The drone's satellite and compass module needs a stand on the roof of the avionics cover, to lift it at least 20 mm clear of the battery wiring. Origin: the centre of the stand, on the roof.

Below, the roof is flat and 1.8 mm thick. It has a 12 x 5.5 mm cable slot, long side across the craft, inside a raised collar of 14.4 x 7.9 mm, 1.5 mm high, that keeps rain out. Two 3.4 mm holes lie 8 mm in front of and behind the centre, reached from inside the cover.

Above, the module is a 68 mm disc of 48 g with a flat base 40 mm across and two M3 threads, 13 mm left and right of centre. Its lead has a 10 x 4.5 mm plug that must pass through. The compass rules out magnetic material nearby, and people need to see which way is forward. 60 a year.

I set the height at 23 mm and print the stand in PA12, which doesn't disturb a compass. The slot for the plug runs straight up the middle at 12 x 5.5 mm, so the lead is threaded without cutting its plug off.

At the foot, a recess 1.8 mm deep drops over the roof's collar with 0.3 mm to spare on every side. Water running along the roof meets the collar before it can reach the slot. Two brass inserts in the base take screws from inside the cover, leaving no heads on the roof.

The column is only 16 to 18 mm wide, then opens into a 38 mm flange, 3 mm thick, under the module. The narrow column leaves room for the two screw heads at ±13 mm and for a key from below. A blind recess in one side marks the front. The waisted shape costs nothing in powder printing.

The part in FreeCAD (millimetres):

```python
"""Pedestal."""

import math
import FreeCAD as App
import Part
from FreeCAD import Vector

UP = Vector(0, 0, 1)
DOWN = Vector(0, 0, -1)
SIDES = (1, -1)
M3_HOLE = 3.4
INSERT_D = 4
INSERT_HOLE = 7.5
PLUG_WAY = (12, 5.5)  # a slot that passes the 10 x 4.5 plug of a unit's lead
COLLAR_H = 1.5
COLLAR_T = 1.2
PEDESTAL_H = 23
PEDESTAL_SCREW = 8
DISC_SCREW = 13


def bore(at, way, d, depth):
    return Part.makeCylinder(d / 2, depth, Vector(*at), way)


def block(x, y, z):
    """A box between two values on each axis."""
    (x0, x1), (y0, y1), (z0, z1) = sorted(x), sorted(y), sorted(z)
    return Part.makeBox(x1 - x0, y1 - y0, z1 - z0, Vector(x0, y0, z0))


def span(size, middle=0):
    return middle - size / 2, middle + size / 2


def outline(w, l, r, z=0):
    """A centred rectangle with rounded corners, as a wire at height z."""
    x, y = w / 2 - r, l / 2 - r
    arcs = []
    for cx, cy, start in ((x, y, 0), (-x, y, 90), (-x, -y, 180), (x, -y, 270)):
        arcs.append([
            Vector(cx + r * math.cos(math.radians(a)), cy + r * math.sin(math.radians(a)), z)
            for a in (start, start + 45, start + 90)
        ])
    edges = []
    for k, arc in enumerate(arcs):
        edges.append(Part.LineSegment(arcs[k - 1][2], arc[0]).toShape())
        edges.append(Part.Arc(*arc).toShape())
    return Part.Wire(edges)


def slab(w, l, t, r):
    return Part.Face(outline(w, l, r)).extrude(Vector(0, 0, t))


def plug_way(length, more=0):
    w, l = PLUG_WAY
    return slab(w + 2 * more, l + 2 * more, length, 1.5 + more)


sections = [
    outline(w, l, 5, z)
    for w, l, z in ((18, 26, 0), (16, 24, 7), (16, 25, 13), (17, 33, PEDESTAL_H - 3))
]
pedestal = Part.makeLoft(sections, True, False, False, 8)
disc = Part.makeCone(17.5, 19, 1.5, Vector(0, 0, PEDESTAL_H - 3)).fuse(
    Part.makeCylinder(19, 1.5, Vector(0, 0, PEDESTAL_H - 1.5))
).removeSplitter()
pedestal = pedestal.fuse(disc).removeSplitter()

pedestal = pedestal.cut(plug_way(PEDESTAL_H))
pedestal = pedestal.cut(plug_way(COLLAR_H + 0.3, COLLAR_T + 0.3))
pedestal = pedestal.cut(block(span(5), (-18, -7), (10, PEDESTAL_H - 4)))  # a blind recess marks the front
for s in SIDES:
    pedestal = pedestal.cut(bore((0, s * PEDESTAL_SCREW, 0), UP, INSERT_D, INSERT_HOLE))
    pedestal = pedestal.cut(bore((s * DISC_SCREW, 0, PEDESTAL_H), DOWN, M3_HOLE, 3))

result = pedestal.removeSplitter()
Part.show(result)
```
